- Insulates one phase's end turns from the coils of the phases fitted after it, in a three-phase stator.
- Datum: the motor's axis. The end turns form a ring of 67.2 mm inside radius, 16.7 mm high along the axis.
- Two bundles of wire join this ring to the slots. They lie opposite each other and take up 60 degrees each. One separator serves each 120-degree space between them.
- Later coils pass through that space, between radii of 49.6 and 66.8 mm. They run beside the bundles as well as inside the ring.
- A flat paper covers the ring's outer end afterwards.
- Phases differ by up to 400 V. The wires are pressed and laced against the part, then varnished. Class F, 155 °C.
- Two at each end of two phases: eight a motor, 160,000 a year.

Besides the ring's outer end, which gets its own paper, later coils can touch this phase in two places: the inside of its ring and the flanks of its two bundles. One strip covers both. Its middle follows the ring through 120 degrees, and a flap at each end turns inward along a bundle, from the ring down to 49 mm radius. Three separate pieces would leave a gap at each corner, just where the wires cross.

The material is aramid paper, which stands 155 °C and takes up varnish. It is cut flat on a steel-rule die and formed hot, so the bends stay put while the next phase is drawn in. They have a 1 mm inside radius.

The space between the ring and the later coils is 67.2 - 66.8 = 0.4 mm, and the paper is 0.3 mm thick. It is 16.7 mm wide, the full height of the ring, so the cover paper can lie flat on both.

The model, in CadQuery:

```python
"""Phase separator. Lines a phase's end turns from belt to belt, where the coils of the later phases cross them."""

import math

import cadquery as cq

STATOR_BORE_R = 48
TOOTH_TIP = 1
FILM_T = 0.3
SEPARATOR_FOLD = 1
HEAD_IN = 67.2
TIER = 17
SLOT_TOP = STATOR_BORE_R + TOOTH_TIP
HEAD_H = TIER - FILM_T


def sector(radius, half_angle, fold, inset=0):
    """A slice of a circle about +x, drawn in by inset on every side, with its outer corners rounded."""
    half = math.radians(half_angle)
    r = radius - inset
    corner = half - math.asin(inset / r)
    x, y = r * math.cos(corner), r * math.sin(corner)
    return (
        cq.Workplane("XY", origin=(0, 0, -HEAD_H / 2))
        .moveTo(inset / math.sin(half), 0)
        .lineTo(x, -y)
        .threePointArc((r, 0), (x, y))
        .close()
        .extrude(HEAD_H)
        .edges("|Z")
        .edges(">X")
        .fillet(fold)
    )


room = sector(HEAD_IN, 60, SEPARATOR_FOLD + FILM_T)
inside = sector(HEAD_IN, 60, SEPARATOR_FOLD, inset=FILM_T)
bore = cq.Workplane("XY").circle(SLOT_TOP).extrude(HEAD_H, both=True)
separator = room.cut(inside).cut(bore)

result = separator
```
